Rear end of a small servo motor's frame, 20,000 a year, IP65. Millimetres rearwards from the shell's face; angles from the outlet side.

1. Shell: 40 square, bore 35.4; 1.5 pin at (17.6, 11.4), 4 deep. On a 46 circle: M3 tie screws at 45° and 225°, M4 screw paths at 135° and 315°.
2. Bearing 17 × 6, rear face at 10: 39 N radial, 64 N rearwards, 39 N forwards. An 8.2 hub turns behind it.
3. Potted windings reach 3.5, within diameter 32.6; posts at radius 12.8 reach 5.1.
4. Encoder base, 30.54 round, at 11.5: M2 screws at radius 13.1 (65°, 180°, 295°) and 12 (150°, 330°); 2 mm peg at 13 (30°).
5. Cap at 10: bore 34, O-ring 32 × 1, M1.6 screws at (±10.4, ±18.25).
6. Outlet, 20 from the axis: M2 screws at 3.3, ±5.8 across; cores enter at 4.8.
7. Earth screw M2: radius 12.9, 100°.

Many interfaces meet in a short block, so it is die-cast in A380, and only fits, seats and holes are cut.

The bearing seat is 17.03 mm, which leaves a film for bonding; the bond takes the forward pull. The rearward 64 N goes into a lip with a 9 mm bore. A relief 0.3 deep and 14.6 across keeps the lip off the inner ring, so only the outer ring touches.

A cored pocket in front takes windings and posts, and the encoder's recess lies behind. The 4 mm floor between them holds the encoder's M2 threads. The rear spigot has a 32.5 mm groove; under the cap's 34 mm bore, the 1 mm O-ring is squeezed by a quarter.

All four corners are notched from 7 to 10, so the tie screws' heads sit below the rear face. The outlet's side is cast with 0.6 mm of stock and milled flat for a gasket. Its screw holes are blind, so they open no path to the inside.

The part in build123d (millimetres):

```python
"""Rear bracket."""

import math
from build123d import *

FRAME = 40
CORNER_R = 2
NOTCH = 12.2  # axis to the walls of a corner notch, which clears the head of an M4 screw
NOTCH_R = 4
NOTCH_EDGE_R = 1
BOLT_CIRCLE = 46
MOUNT_ANGLES = (135, 315)
TIE_ANGLES = (45, 225)
TIE_HOLE = 3.4
SMALL_SCREW = 2
PITCH = {1.6: 0.35, 2: 0.4, 2.5: 0.45, 3: 0.5}
DRAFT, CORE_DRAFT = 1, 2.5
CAST_R = 0.8
SIDE_STOCK = 0.6  # milled off the seats of the outlets
LEAD_IN, BREAK = 0.3, 0.2  # chamfers on fits, and on other edges
FRONT_L = 7.5
POCKET_D = 33.2  # room for the end turns
SPIGOT_H, SPIGOT_PLAY = 1.3, 0.03
SHELL_L = 23
SHELL_BORE = 35.4
EARTH_PIN = (17.6, 11.4)  # it earths the shell and clocks the rear bracket
EARTH_PIN_D = 1.5
EARTH_PIN_DEPTH = 4.4
REAR_AT = FRONT_L + SHELL_L
REAR_L, LUG_T = 10, 7
REAR_FLOOR = 7.5
REAR_HUB_D, REAR_HUB_FACE = 19.4, 4.9
REAR_SHOULDER, GLUE_PLAY = 10, 0.03
RELIEF_D, RELIEF_H, LIP_D = 14.6, 0.3, 9
RECESS_D, RECESS_FLOOR = 30.6, 11.5  # seat of the encoder
CAP_BORE, CAP_SPIGOT_H, CAP_PLAY = 34, 3.2, 0.08
GROOVE_D, GROOVE_W, GROOVE_FROM = 32.5, 1.4, 0.7
WINDOW_D, WINDOW_L, POWER_WINDOW_AT = 4.8, 6.5, 35.3  # the way for the cores
CAP_THREAD_L, CAP_DRILL_L = 3.8, 4.6
SIDE_THREAD_L, SIDE_DRILL_L = 3, 3.6  # blind, since they lie outside the gaskets
EARTH_R = 12.9
EARTH_ANGLE = 100
CAP_SCREW = 1.6
CAP_SCREW_X, CAP_SCREW_Y = 10.4, 18.25
REAR_BEARING = (6, 17, 6, 9)  # 606
PAD_R = 12
PAD_ANGLES = (150, 330)
DOWEL_R = 13
DOWEL_ANGLE = 30
DOWEL_HOLE = 2
POST_R = 13.1
POST_ANGLES = (65, 180, 295)
OUTLET_SCREW_Y = 5.8
POWER_OUTLET_AT = 33.8
ON_BASE = (Align.CENTER, Align.CENTER, Align.MIN)


def polar(radius, angle):
    return radius * math.cos(math.radians(angle)), radius * math.sin(math.radians(angle))


def tan(angle):
    return math.tan(math.radians(angle))


TIE_HOLES = [polar(BOLT_CIRCLE / 2, a) for a in TIE_ANGLES]
CAP_HOLES = [(i * CAP_SCREW_X, j * CAP_SCREW_Y) for i, j in ((1, 1), (-1, 1), (-1, -1), (1, -1))]
POSTS = [polar(POST_R, a) for a in POST_ANGLES]
EARTH_HOLE = polar(EARTH_R, EARTH_ANGLE)
OUTLET_HOLES = [(0, OUTLET_SCREW_Y), (0, -OUTLET_SCREW_Y)]
PADS = [polar(PAD_R, a) for a in PAD_ANGLES]
DOWEL = polar(DOWEL_R, DOWEL_ANGLE)


def outline(corners, plane=Plane.XY):
    """A closed outline through corners (u, v) or (u, v, radius)."""
    with BuildSketch(plane) as sketch:
        Polygon(*[c[:2] for c in corners], align=None)
        for u, v, radius in (c for c in corners if len(c) > 2):
            fillet(sketch.vertices().sort_by_distance((u, v, 0))[0], radius)
    return sketch.sketch


def half_section(corners):
    """The section of a round piece, from corners (radius, z)."""
    return outline(corners, Plane.XZ)


def drafted(sketch, length, angle=DRAFT):
    """A sketch drawn out along its normal; its sides lean in by the angle as they leave it."""
    face = sketch.faces()[0]
    start = Plane(origin=face.center(), z_dir=face.normal_at() * math.copysign(1, length))
    with BuildPart() as prism:
        extrude(sketch, amount=length)
        draft([f for f in prism.faces() if abs(f.normal_at().dot(start.z_dir)) < 0.5], start, angle)
    return prism.part


def frame_corners(notched, stock=0):
    """The square of the frame, notched at the corners named by their angles."""
    corners = []
    for angle in (45, 135, 225, 315):
        i, j = (math.copysign(1, v) for v in polar(1, angle))
        x, y = i * FRAME / 2 + stock * (i > 0), j * FRAME / 2
        notch = [(x, j * NOTCH, NOTCH_EDGE_R), (i * NOTCH, j * NOTCH, NOTCH_R), (i * NOTCH, y, NOTCH_EDGE_R)]
        corners += notch[:: int(i * j)] if angle in notched else [(x, y, CORNER_R)]
    return corners


def frame_section(notched, z=0, stock=0):
    return outline(frame_corners(notched, stock), Plane.XY.offset(z))


def side_plane(z):
    """The seat of an outlet: x points forward, z away from the motor."""
    return Plane(origin=(FRAME / 2, 0, z), x_dir=(0, 0, -1), z_dir=(1, 0, 0))


def seat_holes(outlet_at, window_at):
    """The window for the cores, and two blind tapped holes for an outlet."""
    with BuildPart() as holes:
        for places, d, depth in (([(outlet_at - window_at, 0)], WINDOW_D, WINDOW_L), (OUTLET_HOLES, SMALL_SCREW, SIDE_THREAD_L),
                                 (OUTLET_HOLES, SMALL_SCREW - PITCH[SMALL_SCREW], SIDE_DRILL_L)):
            with BuildSketch(side_plane(outlet_at)):
                with Locations(places):
                    Circle(d / 2)
            extrude(amount=-depth)
    return holes.part


def coil_pocket(mouth, floor, hub_d, hub_face):
    """The cored ring round a bearing's hub, which takes the end turns."""
    way = math.copysign(1, mouth - floor)
    outer = POCKET_D / 2 - abs(mouth - floor) * tan(CORE_DRAFT)
    inner = hub_d / 2 + abs(hub_face - floor) * tan(CORE_DRAFT)
    return [(0, hub_face), (hub_d / 2, hub_face), (inner, floor, CAST_R), (outer, floor, CAST_R),
            (POCKET_D / 2 + tan(CORE_DRAFT), mouth + way), (0, mouth + way)]


def spigot(diameter, foot, end):
    """A register that stands on a face, with its lead-in."""
    short = end - math.copysign(LEAD_IN, end - foot)
    return [(0, foot), (diameter / 2, foot), (diameter / 2, short), (diameter / 2 - LEAD_IN, end), (0, end)]


def rear_body():
    """The block of the rear bracket, drafted both ways from the seats of the tie screws, with stock on the outlet's side."""
    with BuildPart() as body:
        add(drafted(frame_section(MOUNT_ANGLES, LUG_T, SIDE_STOCK), -LUG_T))
        add(drafted(frame_section(MOUNT_ANGLES + TIE_ANGLES, LUG_T, SIDE_STOCK), REAR_L - LUG_T))
    return body.part


seat, end = (REAR_BEARING[1] + GLUE_PLAY) / 2, REAR_L + CAP_SPIGOT_H
bore = [(0, REAR_HUB_FACE), (seat + LEAD_IN, REAR_HUB_FACE), (seat, REAR_HUB_FACE + LEAD_IN), (seat, REAR_SHOULDER),
        (RELIEF_D / 2, REAR_SHOULDER), (RELIEF_D / 2, REAR_SHOULDER + RELIEF_H), (LIP_D / 2, REAR_SHOULDER + RELIEF_H),
        (LIP_D / 2, RECESS_FLOOR), (RECESS_D / 2, RECESS_FLOOR), (RECESS_D / 2, end - BREAK), (RECESS_D / 2 + BREAK, end), (0, end)]
with BuildPart() as bracket:
    add(rear_body())
    split(bisect_by=side_plane(0), keep=Keep.BOTTOM)
    revolve(half_section(spigot(SHELL_BORE - SPIGOT_PLAY, 0, -SPIGOT_H)))
    revolve(half_section(spigot(CAP_BORE - CAP_PLAY, REAR_L, end)))
    with BuildSketch(Plane.XY.offset(REAR_L + GROOVE_FROM)):
        Circle(CAP_BORE / 2)
        Circle(GROOVE_D / 2, mode=Mode.SUBTRACT)
    extrude(amount=GROOVE_W, mode=Mode.SUBTRACT)
    revolve(half_section(coil_pocket(-SPIGOT_H, REAR_FLOOR, REAR_HUB_D, REAR_HUB_FACE)), mode=Mode.SUBTRACT)
    revolve(half_section(bore), mode=Mode.SUBTRACT)
    with Locations(TIE_HOLES):
        Hole(TIE_HOLE / 2)
    with Locations(EARTH_PIN):
        Cylinder(EARTH_PIN_D / 2, EARTH_PIN_DEPTH, align=ON_BASE, mode=Mode.SUBTRACT)
    with Locations(*POSTS, *PADS, EARTH_HOLE):
        Hole(SMALL_SCREW / 2)
    with Locations(DOWEL):
        Hole(DOWEL_HOLE / 2)
    with Locations([(x, y, REAR_L) for x, y in CAP_HOLES]):
        Hole(CAP_SCREW / 2, CAP_THREAD_L)
        Hole((CAP_SCREW - PITCH[CAP_SCREW]) / 2, CAP_DRILL_L)
    add(seat_holes(POWER_OUTLET_AT - REAR_AT, POWER_WINDOW_AT - REAR_AT), mode=Mode.SUBTRACT)

result = bracket.part
```
